The tool axis of a picking robot has a small frameless motor, whose rotor needs a shaft; 300 a year. It runs in a sealed housing on a platform that accelerates at 57 m/s², so it should be light. Positions are in mm upward from the lower bearing's lower face.

- Two bearings 8 x 16 x 5: 0 to 5 and 47 to 52, fitted from below and from above. Their inner rings are 10.6 across.
- Rotor: 10 mm bore, from 15 to 41, fitted from above.
- Sun pinion: 6 mm bore, from -14 to -3.5, fitted from below. It must hold without a key.
- Encoder holder: a 6 mm spigot, 2.2 long, bonded into the top end at 56.3.
- Peak torque 0.9 N m; up to 3,500 rpm.

The neighbours all centre on the shaft's axis, so it is one turned piece of C45 with its seats ground, 68.3 mm long and nowhere over 14 mm thick.

A 14 mm collar from 11 to 15 mm stops the rotor. Below it the shaft is 10 mm, which gives the lower bearing a shoulder that stays inside its 10.6 mm inner ring. Above the rotor it is 9.8 mm: the rotor slides over it freely, and its end is the upper bearing's shoulder.

The rotor and the pinion are pressed on with 0.02 mm of interference, so the 6 mm end needs no keyway. Peak torque there gives 900 / 42.4 mm³ = 21 MPa, well within C45. That end stops at -12 mm, 2 mm short of the pinion's lower face.

Next to each bearing seat the shaft is 0.04 mm under 8 mm, so the bearings are pressed only over their own width. The top end has a 6.1 mm pocket 2.5 mm deep for the encoder's holder.

The model, in build123d:

```python
"""Wrist shaft, with z up. The lower bearing's lower face is at z = 5, so z is 5 more than the brief's positions."""

from build123d import *

EDGE = 0.5
SLIP = 0.04
BEARING_FIT = 0.006
PRESS = {6: 0.02, 10: 0.02, 12: 0.02, 22: 0.03, 80: 0.09}  # interference, by diameter
SPACER_L = 8
MAGNET_D, MAGNET_T, MAGNET_GAP = 6, 2.5, 2.2
HOLDER_L = 5.5
SUN_BORE = 6
SUN_Z = (-9, 1.5)
CAN_Z = (10, 61)
WRIST_STATOR_Z = (20, 46)
WRIST_ROTOR_BORE = 10
WRIST_BEARING = (8, 16, 5, 10.6)
WRIST_BEARING_Z = (5, 52)


def half_section(outside, inside=(), edge=EDGE):
    """Half of a round piece's section, from steps (diameter, from z, to z), with its outer corners chamfered."""
    with BuildSketch() as section:
        for steps, mode in ((outside, Mode.ADD), (inside, Mode.SUBTRACT)):
            for d, z0, z1 in steps:
                with Locations((0, z0)):
                    Rectangle(d / 2, z1 - z0, align=Align.MIN, mode=mode)
        face = section.face()
        corners = [v for v in face.vertices() if v.X > 0
                   and sum(face.is_inside((v.X + a, v.Y + b)) for a in (-0.005, 0.005) for b in (-0.005, 0.005)) == 1
                   and all(e.length > 2.1 * edge for e in face.edges() if e.distance_to(v) < 1e-6)]
        if edge and corners:
            chamfer(corners, edge)
    return Plane.XZ * section.sketch


HOLDER_Z = SPACER_L - MAGNET_GAP - HOLDER_L
WRIST_SHAFT_Z = (-7, CAN_Z[1] + HOLDER_Z)
WRIST_SEATS = [*((WRIST_BEARING[0] + BEARING_FIT, z, z + WRIST_BEARING[2]) for z in WRIST_BEARING_Z), (WRIST_ROTOR_BORE + PRESS[WRIST_ROTOR_BORE], *WRIST_STATOR_Z),
               (SUN_BORE + PRESS[SUN_BORE], WRIST_SHAFT_Z[0], SUN_Z[1])]

d, low, high = WRIST_BEARING[0], WRIST_BEARING_Z[0] + WRIST_BEARING[2], WRIST_BEARING_Z[1]
z1 = WRIST_SHAFT_Z[1]
with BuildPart() as shaft:
    revolve(half_section([*WRIST_SEATS, (d - SLIP, SUN_Z[1], WRIST_BEARING_Z[0]), (10, low, WRIST_STATOR_Z[0] - 4), (14, WRIST_STATOR_Z[0] - 4, WRIST_STATOR_Z[0]),
                          (WRIST_ROTOR_BORE - 0.2, WRIST_STATOR_Z[1], high), (d - SLIP, high + WRIST_BEARING[2], z1)], [(MAGNET_D + 0.1, z1 - MAGNET_T, z1)], 0.3), Axis.Z)

result = shaft.part
```
